- Cover the left face of a chiller's plate evaporator against frost. The face can be at -5 °C, in a room at 25 °C.
- Datum: the centre of that face, which is 76 mm wide and 206 mm high with 16 mm corners. Foam 6 mm thick is wrapped round its edge, and the cover must close over this foam's end too.
- Two M6 studs stand 30 mm above and below centre and project 12 mm. Their nuts are 11.5 mm across corners.
- Two refrigerant stubs stand 21 mm ahead of centre: one of 10.9 mm diameter 86 mm below it, and one of 15.7 mm diameter 86 mm above.
- A steel bracket 1.5 mm thick and 100 mm high lies under the nuts. It covers the face from 18 mm ahead of centre to the rear edge and beyond.
- The pipes on the stubs are brazed first. Drips may fall to the base.
- 2,000 a year.

The bracket makes a 1.5 mm step across the face. Soft closed-cell foam follows it: a flat 6 mm pad is glued on and bends over the bracket's edges, so it needs no recess. Nothing presses on it from outside, so it stays 6 mm thick there and stands out 1.5 mm further. A steel-rule die cuts it.

On the bracket and off it, 6 mm of foam at 0.036 W/m K resists 0.167 m² K/W, and the air film about 0.125. The pad's outer face is then at -5 + 30 x 0.167 / 0.292 = 12 °C. That stops frost, though it will sweat in damp air.

The outline is 88 x 218 mm with 22 mm corners, so it covers the ends of the wrapped foam and leaves no cold gap along the edge, except where the bracket runs out at the rear. Its bare steel will sweat there, and may frost close to the pad.

Three holes are 12 mm: two for the nuts and one for the smaller stub. The larger stub has 16 mm. The fitter slits the pad from its edge to pass the pipes. The studs' ends stand out 4.5 mm, and the pad as drawn leaves them uncovered. They stay close to the face's -5 °C, so they will frost. A 40 mm square of 3 mm closed-cell foam tape must be stuck over each.

The model, in CadQuery:

```python
"""Left evaporator pad, flat as cut. The origin is the centre of its outer face: x to the rear, y up, z towards the evaporator."""

import cadquery as cq

SIDES = (-1, 1)
EVAPORATOR_SIZE, EVAPORATOR_R = (55, 76, 206), 16
EVAPORATOR_STUDS = [(0, s * 30) for s in SIDES]
BOIL_IN, BOIL_OUT = ((-21, s * 86) for s in SIDES)
FOAM = 6

pad = (
    cq.Workplane("XY")
    .rect(EVAPORATOR_SIZE[1] + 2 * FOAM, EVAPORATOR_SIZE[2] + 2 * FOAM)
    .extrude(FOAM)
    .edges("|Z")
    .fillet(EVAPORATOR_R + FOAM)
)

holes = [([BOIL_IN, *EVAPORATOR_STUDS], 12), ([BOIL_OUT], 16)]
for points, d in holes:
    pad = pad.cut(cq.Workplane("XY").pushPoints(points).circle(d / 2).extrude(FOAM))

result = pad
```
